This member joins the hub of an eight-rotor drone to a fork that carries two rotors. Distances run outwards from the hub's centre.
- Hub clamp: two rings with 30.1 mm bores, from 101 to 115 mm and from 165 to 179 mm. An M4 screw comes down through its top at 108 mm and must stop the member turning or pulling out.
- Fork: round socket 30.1 mm, from 346 mm to its floor at 406 mm, with a 3.2 mm blind rivet from each side at 368 mm.
- Plugs in the hub reach out to 77 mm.
- Two 8 mm cables and two 2 mm leads pass through inside.
- Load: up to 148 N upwards, acting 805 mm out, repeated in every flight.
- 400 a year.

The worst place is the clamp's mouth, 626 mm from the load: 148 N × 0.626 m = 93 N m. Clamp and socket are round and cables run inside, so this is a tube, sawn from 30 mm 6061-T6.

The wall follows from fatigue, for which I allow about 95 MPa. At 1.5 mm the stress is 102 MPa; at 2 mm it is 80 MPa. I take 2 mm, and the 26 mm bore passes the cables easily.

The tube is 308 mm long, from 98 to 406 mm, so it passes through both rings and reaches the socket's floor. The rivet holes, 3.3 mm, go through the sides, where lift hardly stresses the wall. The 4.2 mm hole for the M4 screw has to be on top, but it lies 10 mm from the inner end, where the tube is no longer bent. It pierces one wall only.

The part in build123d (millimetres):

```python
"""Stub."""

from functools import cache
from build123d import *

FORK_R = 408  # centre of the hub to centre of a fork
CLEAR = {3: 3.4, 4: 4.5, 5: 5.5}
RIVET_HOLE = 3.3  # for blind rivets 3.2, which leave the cable ways free
STUB_D, STUB_WALL, STUB_FROM, STUB_TO = 30, 2, 98, FORK_R - 2  # 80 MPa at full thrust
CLAMP_R = 140
CLAMP_SPAN = 64
KEY_HOLE = 4.2  # at the stub's inner end, where it is not bent, for the screw that stops it turning or pulling out
FORK_RIVET = 40


def tube(outside, bore, length):
    with BuildPart() as p:
        with BuildSketch():
            Circle(outside / 2)
            Circle(bore / 2, mode=Mode.SUBTRACT)
        extrude(amount=length)
    return p.part


def cross_hole(outside, z, d=CLEAR[3]):
    """Along y through a tube, for an M3 bolt or a pair of rivets."""
    with BuildPart() as p:
        with Locations((0, 0, z)):
            Cylinder(d / 2, outside + 2, rotation=(90, 0, 0))
    return p.part


CLAMP_ENDS = (-CLAMP_SPAN / 2, CLAMP_SPAN / 2)
STUB_KEY, STUB_RIVET = CLAMP_R + CLAMP_ENDS[0] - STUB_FROM, FORK_R - FORK_RIVET - STUB_FROM


@cache
def make_stub():
    """Its top is -x; z runs outwards from its inner end, which lies 98 mm from the hub's centre."""
    with BuildPart() as p:
        add(tube(STUB_D, STUB_D - 2 * STUB_WALL, STUB_TO - STUB_FROM))
        add(cross_hole(STUB_D, STUB_RIVET, RIVET_HOLE), mode=Mode.SUBTRACT)
        with Locations(Plane((-STUB_D / 2, 0, STUB_KEY), z_dir=(-1, 0, 0))):
            Hole(KEY_HOLE / 2, STUB_D / 2)
    return p.part


result = make_stub()
```
